Servo motors come with shafts of different lengths, and this piece sets the distance between a reducer housing's neck and the motor plate: 5 mm for the present motor. From its lower face at 0, the plate's 90 mm boss bears below and the neck, 91.5 mm across, bears at 5; a 61.99 mm spigot of the neck, 8.5 mm long, passes through to centre the plate, and six M6 screws on a 78 mm circle clamp the stack. The motor shaft is held rigidly, so the faces must not tilt the plate; 1,500 a year, indoors.

Little but clamping force passes through this piece, so a plain ring of 6061-T6 is enough. Turned from thick tube, it needs no tooling, and a small change in shaft length means only another width. That holds from about 3.7 to 6.3 mm: the motor clamp's screw stays with the housing, while the 8.5 mm side hole for its key moves with the plate, and a 5 mm key, 5.8 mm over its corners, has only 1.3 mm to spare each way. Any other width needs a plate with its side hole moved to suit. Above about 7 mm the spigot would hardly reach the plate.

The bore is 62.2 mm, about 0.1 mm clear of the spigot all round. A closer bore could contest the centring between spigot and plate. Half-millimetre chamfers at both ends of the bore lead it over the spigot.

The outside matches the 90 mm boss. Six 6.6 mm holes pass the screws and leave 2.7 mm of metal outside them. The ring is faced parallel within 0.02 mm, because any wedge would tilt the motor against its clamped shaft. Anodising protects it.

The model, in build123d:

```python
"""Neck spacer."""

from build123d import *

LEAD = 0.5
CLEAR = {6: 6.6, 8: 9, 10: 11}
NECK_D = 90
NECK_BORE = 62
NECK_PCD = 78
NECK_SCREWS = 6
NECK_SCREW = 6
NECK_SCREW_START = 30
SPACER_T = 5
SPACER_BORE = NECK_BORE + 0.2


def section(*corners):
    """Half the section of a round piece, from corners (diameter, z) or (diameter, z, chamfer)."""
    with BuildSketch(Plane.XZ) as half:
        Polygon(*[(d / 2, z) for d, z, *_ in corners], align=None)
        for d, z, size in (corner for corner in corners if len(corner) == 3):
            chamfer(half.vertices().sort_by_distance((d / 2, z, 0))[0], size)
    return half.sketch


with BuildPart() as spacer:
    revolve(section((SPACER_BORE, 0, LEAD), (NECK_D, 0), (NECK_D, SPACER_T), (SPACER_BORE, SPACER_T, LEAD)), Axis.Z)
    with PolarLocations(NECK_PCD / 2, NECK_SCREWS, NECK_SCREW_START):
        Hole(CLEAR[NECK_SCREW] / 2)

result = spacer.part
```
